We need a housing that carries one wheel axle of an 83 kg field robot on its side wall. Four per robot, 40 a year.

Datum: the wall's outer face, on the axle's line, z outward.
- Wall: 4.76 mm thick, with a 50 mm bore and four M6 threads on a 68 mm circle, at 45° to the vertical.
- Axle: 20 mm, in two 6004 bearings (20 × 42 × 12). Their outer faces lie at z = 38 and z = −16. Outside them the axle has a 25 mm collar, for a 25 × 35 × 7 lip seal.
- Wheel hub: starts at z = 47.
- Belt pulley's flange: starts at z = −23.

The wheel's load acts at z = 68. At worst one wheel takes the whole robot, 814 N. The robot turns by skidding, so with a grip of 0.8 the ground also pushes the tyre sideways with 650 N, 165 mm below the axle. At the motor's peak of 80 N m the belt pulls with up to 2.9 kN at z = −40, and on the front axles the gearmotor's torque arm pushes with 0.8 kN at z = −124. Mud and water reach the outside. Housing and axle must come off the wall from outside, as one unit.

With 814 N at z = 68 and bearing centres at 32 and −10, the weight puts 814 × 78 / 42 = 1.5 kN on the outer bearing and 0.7 kN on the inner one. Skidding adds up to 650 × 165 / 42 = 2.6 kN to each. The drive loads the inner bearing most: 2.9 × 72 / 42 + 0.8 × 156 / 42 = 7.9 kN, if belt and torque arm pull the same way. Over the bearing's 42 × 12 mm that is 16 N/mm², light work for 6061-T6, turned and anodised. The bearing itself has less to spare: its static rating is 5 kN, so this peak leaves a factor of 0.6, where a slow bearing that needn't run quietly wants 0.5.

The inner bearing lies behind the wall, so a 22 mm spigot reaches through the bore and stops 1 mm short of the pulley's flange. It is turned to 49.95 mm and centres the housing. Spigot, flange face, bearing seat and circlip groove are cut in one chucking, so the axle stands square to the wall.

The 42 mm seat is N7 and runs from the seal's shoulder at z = 38 to the groove at −16. A circlip there keeps both bearings in. The wall over the groove is 2.7 mm thick. The seal has its own 35 mm seat in the last 7 mm, and the body ends 2 mm before the hub.

The flange is 80 mm across and 10 mm thick. On the 68 mm circle the 10 mm screw heads then fit between its rim and the 52 mm body.

The model, in build123d:

```python
"""Bearing housing. Its spigot reaches through the wall, so that the inner bearing stands close to the belt."""

from collections import namedtuple
from math import cos, radians, sin
from build123d import *

Z = Vector(0, 0, 1)
HANGING = (Align.CENTER, Align.CENTER, Align.MAX)
CLEAR = {2: 2.4, 2.5: 2.9, 3: 3.4, 4: 4.5, 5: 5.5, 6: 6.6, 8: 9}
SEAT_FIT, LEAD_IN = 0.016, 0.5  # bearing seats are N7
WHEEL_BEARING = (20, 27, 42, 12)
SEAL = (25, 35, 7)
CIRCLIP = (36.5, 44.5, 1.75)
HOUSING_D = 52
HOUSING_FLANGE = (80, 10)
HOUSING_PCD = 68
SPIGOT = (50, 22)
BEARINGS_FROM, HOUSING_BORE = -16, 38  # outer faces of an axle's two bearings
HOUSING_LENGTH = HOUSING_BORE + SEAL[2]
Bore = namedtuple("Bore", "kind at out d depth more")


def frame(at, z, x=None):
    return Plane(origin=at, z_dir=z, x_dir=x).location


def ring(pcd, count, z=0, start=0):
    return [(pcd / 2 * cos(radians(a)), pcd / 2 * sin(radians(a)), z) for a in (start + 360 * k / count for k in range(count))]


def plain(d, points, depth, out=Z):
    return [Bore("plain", Vector(p), out, d, depth, None) for p in points]


def drill(holes):
    """Cuts these holes in the piece being built."""
    tools = []
    for h in holes:
        r = h.d / 2
        side = [(r, 0), (r, h.depth), (0, h.depth)]
        if h.kind == "tap":
            core, end = (h.d - h.more) / 2, h.depth + 2 * h.more
            side = [(r, 0), (r, h.depth), (core, h.depth), (core, end), (0, end + 0.6 * core)]
        elif h.kind == "dowel":
            core, end = h.more / 2, h.depth + 0.5
            side = [(r, 0), (r, h.depth), (core, h.depth), (core, end), (0, end + 0.6 * core)]
        elif h.kind == "sink":
            side = [(h.more / 2, 0), (r, h.more / 2 - r), *side[1:]]
        elif h.kind == "seat":
            side = [(h.more[0] / 2, 0), (h.more[0] / 2, h.more[1]), (r, h.more[1]), *side[1:]]
        section = Face(Wire.make_polygon([(u, 0, -w) for u, w in [(0, 0), *side]]))
        tools.append(frame(h.at, h.out) * Solid.revolve(section, 360, Axis.Z))
    with Locations(Pos()):
        add(tools, mode=Mode.SUBTRACT)


def outline(corners, plane=Plane.XY):
    """A face from corners (u, v) or (u, v, radius)."""
    with BuildSketch(plane) as sketch:
        with BuildLine():
            Polyline(*[c[:2] for c in corners], close=True)
        make_face()
        for c in corners:
            if len(c) > 2 and c[2]:
                fillet(sketch.vertices().sort_by_distance((*c[:2], 0))[0], c[2])
    return sketch.sketch


def turned(profile):
    """The half section of a round piece, from corners (radius, z)."""
    return outline(profile, Plane.XZ)


HOUSING_HOLES = plain(CLEAR[6], ring(HOUSING_PCD, 4, HOUSING_FLANGE[1], 45), HOUSING_FLANGE[1])  # housing and axle come off from outside
HOUSING_SEAT, SPIGOT_R, CIRCLIP_GROOVE = (WHEEL_BEARING[2] - SEAT_FIT) / 2, SPIGOT[0] / 2 - 0.025, CIRCLIP[2] + 0.1
HOUSING_PROFILE = [
    (HOUSING_SEAT + LEAD_IN, -SPIGOT[1]), (SPIGOT_R - 1, -SPIGOT[1]), (SPIGOT_R, 1 - SPIGOT[1]), (SPIGOT_R, 0), (HOUSING_FLANGE[0] / 2, 0), (HOUSING_FLANGE[0] / 2, HOUSING_FLANGE[1]),
    (HOUSING_D / 2 + 2, HOUSING_FLANGE[1]), (HOUSING_D / 2, HOUSING_FLANGE[1] + 2), (HOUSING_D / 2, HOUSING_LENGTH - 2), (HOUSING_D / 2 - 2, HOUSING_LENGTH), (SEAL[1] / 2 + LEAD_IN, HOUSING_LENGTH),
    (SEAL[1] / 2, HOUSING_LENGTH - LEAD_IN), (SEAL[1] / 2, HOUSING_BORE), (HOUSING_SEAT, HOUSING_BORE), (HOUSING_SEAT, LEAD_IN - SPIGOT[1]),
]

with BuildPart() as housing:
    revolve(turned(HOUSING_PROFILE), Axis.Z)
    with Locations((0, 0, BEARINGS_FROM)):
        Cylinder(CIRCLIP[1] / 2, CIRCLIP_GROOVE, align=HANGING, mode=Mode.SUBTRACT)
    drill(HOUSING_HOLES)

result = housing.part
```
